A robot's cast base is open underneath, and cables lie loose inside it. This part closes the opening before the robot is set on its floor plate.

- Seat: a recess 474 mm across whose face lies 9 mm above the sole, with a 1 mm gasket on it.
- Eight M5 button-head screws on a 458 circle, the first at 22.5°; heads 2.75 mm high.
- Nothing may stand below the sole.
- It carries only the cables' weight.
- Dust and splashes outside; condensation inside has to get out.
- 300 a year.

A flat disc does this job, so it is laser cut from S235 sheet and painted against rust.

The height settles the thickness. Gasket, sheet and screw head add up to 1 + 3 + 2.75 = 6.75 mm in a recess of 9, which leaves 2.25 mm above the floor even at the heads. The eight screws stand 175 mm apart, and midway between them a 3 mm sheet hardly presses the gasket. That will do here, because the joint, like the drain, opens only to the low space over the floor plate.

The disc is 472 mm across, 1 mm smaller all round than the recess, so it drops in without fitting. The 5.5 mm screw holes leave about 4 mm of metal to the edge. One 6.6 mm hole in the middle lets condensation drain. It faces the floor plate, where dust and spray hardly reach it.

CAD program (build123d, mm):

```python
"""Sole cover. z = 0 is the face on the gasket, 8 mm above the sole; +z points down to the floor."""

from build123d import *

X, Y, Z = Vector(1, 0, 0), Vector(0, 1, 0), Vector(0, 0, 1)
CLEAR = {3: 3.4, 4: 4.5, 5: 5.5, 6: 6.6, 8: 9, 10: 11, 12: 13.5, 16: 17.5, 20: 22}
DRAIN_D = 6.6  # the drain in the middle
SOLE_COVER_D = 472
SOLE_COVER_T = 3
SOLE_PCD = 458


def facing(at, way, x_dir=None):
    """The plane at a point whose normal is way."""
    return Plane(origin=at, x_dir=x_dir or (Y if abs(way.X) > 0.9 else X - way * way.X), z_dir=way)


def bolt_circle(at, way, count, pcd, start=0, x_dir=None):
    plane = facing(at, way, x_dir)
    return [plane.from_local_coords((X * pcd / 2).rotate(Axis.Z, start + 360 * k / count)) for k in range(count)]


def flat_points(points, plane):
    return [tuple(plane.to_local_coords(p))[:2] for p in points]


def disc(d, inside=0):
    with BuildSketch() as sketch:
        Circle(d / 2)
        if inside:
            Circle(inside / 2, mode=Mode.SUBTRACT)
    return sketch.sketch


def ring_of(count, pcd, start=0):
    return flat_points(bolt_circle(Vector(), Z, count, pcd, start), Plane.XY)


shape = disc(SOLE_COVER_D)
thickness = SOLE_COVER_T
holes = [(CLEAR[5], ring_of(8, SOLE_PCD, 22.5)), (DRAIN_D, [(0, 0)])]
threads = ()

with BuildPart() as piece:
    with BuildSketch():
        add(shape)
        for d, places, *_ in [*holes, *threads]:
            with Locations(*places):
                Circle(d / 2, mode=Mode.SUBTRACT)
    extrude(amount=thickness, dir=Z)

result = piece.part
```
